A coffee press needs a seal between its filter and the pot. Heights are from the filter mesh's top face.

- The pot's bore is 95 mm, drawn steel, slightly uneven.
- The seal sits on a steel plate's flat edge: 45.8 mm radius, from 4 to 4.61 mm high, flat in to about 37 mm.
- The mesh has a bound edge from 38 to 43 mm radius at height 0, with a supporting plate of 44 mm radius below it. No grounds may pass between mesh and seal.
- Pressure from below is about 3 kPa in use and 14 kPa at worst.
- Friction must hold 1.7 N of lid and plunger when the pot is upside down, yet leave most of a 20 N push for the coffee.
- It enters the bore from above, past a rim and a spout opening.
- Coffee at 100 °C, food contact; removable by hand.
- 50,000 a year.

Silicone of 50 Shore A bears the heat and stretches over the plate by hand. A groove of the plate's own size holds it, so the fitted ring isn't stretched and its lips keep their diameter.

Two lips, one down and one up, are 96 mm across when free, 1 mm over the bore, which takes up its unevenness. They seal nearly 12 mm apart and keep the filter square. Pressure from below presses the lower lip on the wall. I estimate 4 to 7 N of wet drag, enough for the 1.7 N; this is to be tested. Below its sealing band, the lower lip narrows to 94 mm to enter past the rim and spout.

Inside, a thin fin points outwards and reaches 0.5 mm below the mesh's surface when free. The bound edge bends it up, and pressure holds it down. A heel 0.2 mm above the edge backs the mesh.

Compression moulding suits it, since the soft undercuts strip off the steel.

The model, in CadQuery:

```python
"""Wiper ring. Silicone of 50 Shore A on the filter plate's edge. The pressure of plunging presses the fin on the mesh's binding
and the lower lip on the wall; the upper lip keeps the plunger from sliding out when the pot is tipped."""

import cadquery as cq

SHEET = 0.61
BORE_R = 47.5
MESH_R = 43
BINDING_W = 5
PLATE_R = 45.8
DISH_H = 4
RING_OUT_R, RING_LEG, RING_GRIP = 47, 1.2, 3.3  # the groove has the plate's size, so the fitted ring is not stretched
LIP_R, LIP_ROOT_R, LIP_BAND = BORE_R + 0.5, 45.6, 0.6  # drawn free, 1 over the bore; both lips drag 4 to 7 N wet
TOP_LIP_Z, TOP_LIP_T = 10, 1.5
LOW_LIP_Z, LOW_LIP_T, LOW_LIP_LEAD = -2.2, 0.8, 1.8  # its lead-in takes it over the rim and the spout's mouth
HEEL_W, HEEL_GAP = 1.5, 0.2  # backs the mesh's binding
FIN_TIP_R, FIN_TIP_T, FIN_ROOT_T, FIN_PINCH = 41, 0.4, 0.8, 0.5  # drawn free; the binding bends it up by FIN_PINCH
RING_IN_R = MESH_R - BINDING_W


def turned(*corners):
    """A solid of revolution about z through corners (r, z) or (r, z, corner radius)."""
    points = [c[:2] for c in corners]
    outline = cq.Sketch().polygon(points + points[:1])
    for r, z, radius in (c for c in corners if len(c) == 3):
        outline = outline.vertices(cq.selectors.NearestToPointSelector((r, z, 0))).fillet(radius).reset()
    return cq.Workplane("XZ").placeSketch(outline).revolve(360, (0, 0, 0), (0, 1, 0))


foot, groove, top = DISH_H - RING_LEG, DISH_H + SHEET, DISH_H + SHEET + RING_LEG
heel, grip, tip = RING_IN_R + HEEL_W, PLATE_R - RING_GRIP, LOW_LIP_Z - LOW_LIP_LEAD
fin = (RING_IN_R, HEEL_GAP), (heel, HEEL_GAP), (FIN_TIP_R, -FIN_PINCH), (FIN_TIP_R, FIN_TIP_T - FIN_PINCH), (heel, HEEL_GAP + FIN_ROOT_T), (heel, foot, 0.5)
low_lip = ((LIP_ROOT_R, foot, 0.5), (RING_OUT_R - LOW_LIP_T, tip), (RING_OUT_R, tip), (LIP_R, LOW_LIP_Z), (LIP_R, LOW_LIP_Z + LIP_BAND),
           (RING_OUT_R, LOW_LIP_Z + LIP_BAND + LOW_LIP_LEAD))
top_lip = (RING_OUT_R, top), (LIP_R, TOP_LIP_Z - LIP_BAND), (LIP_R, TOP_LIP_Z), (LIP_R - TOP_LIP_T, TOP_LIP_Z), (LIP_ROOT_R, top, 0.5)

result = turned(*fin, *low_lip, *top_lip, (grip, top), (grip, groove), (PLATE_R, groove), (PLATE_R, DISH_H), (RING_IN_R, DISH_H))
```
